This part is the seat of the right-hand track motor in a field robot. x runs rearward from the driven shaft, y outward from the robot's middle, and heights count from the top of the chassis.

- Two chassis tubes run crosswise beneath, 40 mm wide with 2 mm walls, their middles at x = 110 and x = 295.
- The motor's bracket has a flat foot, about 146 mm long in x, lying between y = 56 and y = 114. Four M8 screws hold it, at x = 103 and 215, y = 70 and 96. They reach 8.4 mm below the foot.
- The motor's axis is 100 mm up, at x = 159. The chain pulls forward with up to 2.2 kN, on one strand at a time. In reverse it is the upper one, which leaves the motor's sprocket 30 mm above the axis and rises at 11° toward the shaft.

The bracket is slid to tension the chain, so the screws are loosened and tightened from above; nothing can be held from below. One per robot, 20 a year.

The chain tips the bracket forward, so the rear screws pull up between the two tubes. That makes this part a short beam over a 145 mm gap.

It is a flat plate of S235, laser cut, 211 × 68 mm and 10 mm thick. It covers the front tube and ends on the middle of the rear one, which leaves an edge to weld at both. The pull is worst in reverse, when the upper strand's line passes 130 mm from the front screws at the plate's top: 2,200 × 130 / 112 = 2.6 kN on the rear pair of screws. That bends the plate with about 90 N m, or 104 MPa across the two rear holes. At 5 mm thickness it would be 415 MPa, above yield.

The holes are tapped M8 right in the plate, since no nut can be held below. 10 mm also takes the whole 8.4 mm of screw, so the front pair, which stands over a tube, never meets its wall. The threads are masked when the welded chassis is powder coated.

The model, in build123d:

```python
"""Long motor pad. The origin lies on top of the chassis under the motor's axis, at the brief's x = 159 and y = 122; here x runs forward and y inward."""

import math
from build123d import *

CROSS_X = (-495, -245, -110, 110, 295)
CHAIN_PITCH = 12.7
TRACK_CHAIN = (30, 15, 48)
MOTOR_PAD_T = 10
MOTOR_FOOT, MOTOR_PAD = [(a, b) for a in (-56, 56) for b in (26, 52)], (75, 4, 72)
Z = Vector(0, 0, 1)


def sin(degrees):
    return math.sin(math.radians(degrees))


def cos(degrees):
    return math.cos(math.radians(degrees))


def less(a, b):
    return a[0] - b[0], a[1] - b[1]


def box(x0, y0, x1, y1):
    return [(x0, y0), (x1, y0), (x1, y1), (x0, y1)]


def outline(points, r=0, holes=(), slots=(), windows=()):
    """A flat shape. A point may name its own corner radius; holes are (x, y, d), slots (x, y, travel, d, angle), windows outlines."""
    radius = {p[:2]: p[2] if len(p) > 2 else r for p in map(tuple, points)}
    corners = list(radius)
    if sum(a[0] * b[1] - a[1] * b[0] for a, b in zip(corners, corners[1:] + corners[:1])) < 0:
        corners.reverse()
    with BuildSketch() as shape:
        Polygon(*corners, align=None)
        for size in sorted(set(radius.values()) - {0}):
            fillet([v for v in shape.vertices() if any(radius[c] == size and math.dist(c, (v.X, v.Y)) < 1e-4 for c in corners)], size)
        for x, y, d in holes:
            with Locations((x, y)):
                Circle(d / 2, mode=Mode.SUBTRACT)
        for x, y, travel, d, angle in slots:
            with Locations((x, y)):
                SlotCenterToCenter(travel, d, rotation=angle, mode=Mode.SUBTRACT)
        for window in windows:
            add(outline(window, 6), mode=Mode.SUBTRACT)
    return shape.sketch


def holes(d, places, origin=(0, 0)):
    return [(*less(p, origin), d) for p in places]


def plate(thick, *shape, **cuts):
    """A flat piece on z = 0."""
    with BuildPart() as part:
        extrude(outline(*shape, **cuts), thick, dir=Z)
    return part.part


def chain_layout(n1, n2, links):
    """Centre distance, the angle of a gap in each sprocket, and the pins of a chain from the top of the first sprocket."""
    r1, r2 = (CHAIN_PITCH / 2 / sin(180 / n) for n in (n1, n2))
    a = 0
    for _ in range(20):
        run = (links - n1 * (0.5 + a / 180) - n2 * (0.5 - a / 180)) / 2
        span = run * CHAIN_PITCH / cos(a)
        a = math.degrees(math.asin((r1 - r2) / span))
    wrap, pins = n2 * (0.5 - a / 180), []
    for s in range(links):
        if s < run:
            pins.append(Vector(sin(a), cos(a)) * r1 + Vector(cos(a), -sin(a)) * s * CHAIN_PITCH)
        elif s < run + wrap:
            pins.append(Vector(span, 0) + Vector(0, r2).rotate(Axis.Z, -a - (s - run) * 360 / n2))
        elif s < 2 * run + wrap:
            pins.append(Vector(span + r2 * sin(a), -r2 * cos(a)) - Vector(cos(a), sin(a)) * (s - run - wrap) * CHAIN_PITCH)
        else:
            pins.append(Vector(0, -r1).rotate(Axis.Z, a - (s - 2 * run - wrap) * 360 / n1))
    return span, (90 - a, 90 - a + run * 360 / n2), pins  # the angles at which each sprocket has a gap


MOTOR_X, TRACK_GAPS, TRACK_PINS = chain_layout(*TRACK_CHAIN)


def motor_pad_outline(s, grown=0):
    """A pad reaches from one cross member to the next, so the right one is longer."""
    half, near, far = MOTOR_PAD
    return box(-(half if s < 0 else round(CROSS_X[-1] - MOTOR_X)) - grown, near - grown, half + grown, far + grown)


result = plate(MOTOR_PAD_T, motor_pad_outline(1), 6, holes=holes(8, MOTOR_FOOT))
```
